A bracket holds a 30 t moving figure off a test wall. Its lower wall plate is 1,860 mm wide and 40 mm thick, and two M36 bolts hold it, both at mid-width, one 1 m above the other. The bracket's struts push on the plate 710 mm to each side of that line. We need a part that lies on the plate's front at each bolt and stiffens it out towards the struts.

Take the bolt's centre as datum. There is 125 mm free above and below it, and 930 mm to each side. The bolt pulls with up to 590 kN through a washer of 100 mm diameter. Wall sockets may lie 4 mm off their grid. The part is welded to the plate, indoors. Two are needed for the one bracket we build this year.

The bolt sits in the middle and the push arrives 710 mm out, so the plate between them wants to bend wherever the wall behind it isn't flat. A flat bar across nearly the full width is enough: S355, 1,840 × 230 × 20 mm, laser-cut. Once welded down it makes the plate locally 60 mm thick instead of 40, and (60/40)³ = 3.4 times as stiff. It doesn't have to carry the bolt's pull out to the struts: both press the plate against the wall, which takes the 590 kN right behind the washer. Free of the wall, over the 1,420 mm between the struts, that pull would make 590 × 1.42 / 4 = 209 kN m, and the section at the bolt, 230 × 60 mm less the 45 mm hole, yields at 38 kN m. So the plate must lie on the wall at the bolt, and the bar is no substitute for that.

Its long edges stop 115 mm from the bolt and its ends at 920 mm. That leaves 10 mm inside the given room for a fillet weld.

The single hole is 45 mm, which gives an M36 bolt 4.5 mm of room each way for a misplaced socket. The washer still bears well: 590 kN on the ring between 45 and 100 mm is 94 MPa. The bar is symmetric, so it can't be fitted the wrong way round.

The part in build123d (millimetres):

```python
"""Wall sill."""

import math
from build123d import *

WALL_HALF = 930
ANCHOR_HOLE = 45
SILL = (250, 20)


def outline(*nodes, plane=Plane.XZ):
    """A sketch through corners (x, z) and, anticlockwise, round circles (x, z, r); a negative r is a hollow."""
    nodes = [(*n, 0)[:3] for n in nodes]
    heads = [math.atan2(b[1] - a[1], b[0] - a[0]) - math.asin((b[2] - a[2]) / math.dist(a[:2], b[:2])) for a, b in zip(nodes, nodes[1:] + nodes[:1])]
    on = lambda n, head: (n[0] + n[2] * math.sin(head), n[1] - n[2] * math.cos(head))
    with BuildSketch(plane) as sketch:
        with BuildLine():
            for k, node in enumerate(nodes):
                if node[2]:
                    way = math.copysign(1, node[2])
                    sweep = way * (way * (heads[k] - heads[k - 1]) % math.tau)
                    ThreePointArc(on(node, heads[k - 1]), on(node, heads[k - 1] + sweep / 2), on(node, heads[k]))
                Line(on(node, heads[k]), on(nodes[(k + 1) % len(nodes)], heads[k]))
        make_face()
    return sketch.sketch


def oblong(x0, x1, z0, z1, r=0, plane=Plane.XZ):
    (x0, x1), (z0, z1) = sorted((x0, x1)), sorted((z0, z1))
    return outline((x0 + r, z0 + r, r), (x1 - r, z0 + r, r), (x1 - r, z1 - r, r), (x0 + r, z1 - r, r), plane=plane)


def plate(sketch, t):
    extrude(sketch, t / 2, both=True)


def drill(d, spots, plane=Plane.XZ, depth=None):
    with Locations(plane), Locations(*spots):
        Hole(d / 2, depth)


with BuildPart() as part:
    plate(oblong(10 - WALL_HALF, WALL_HALF - 10, 10 - SILL[0] / 2, SILL[0] / 2 - 10), SILL[1])
    drill(ANCHOR_HOLE, [(0, 0)])

result = part.part
```
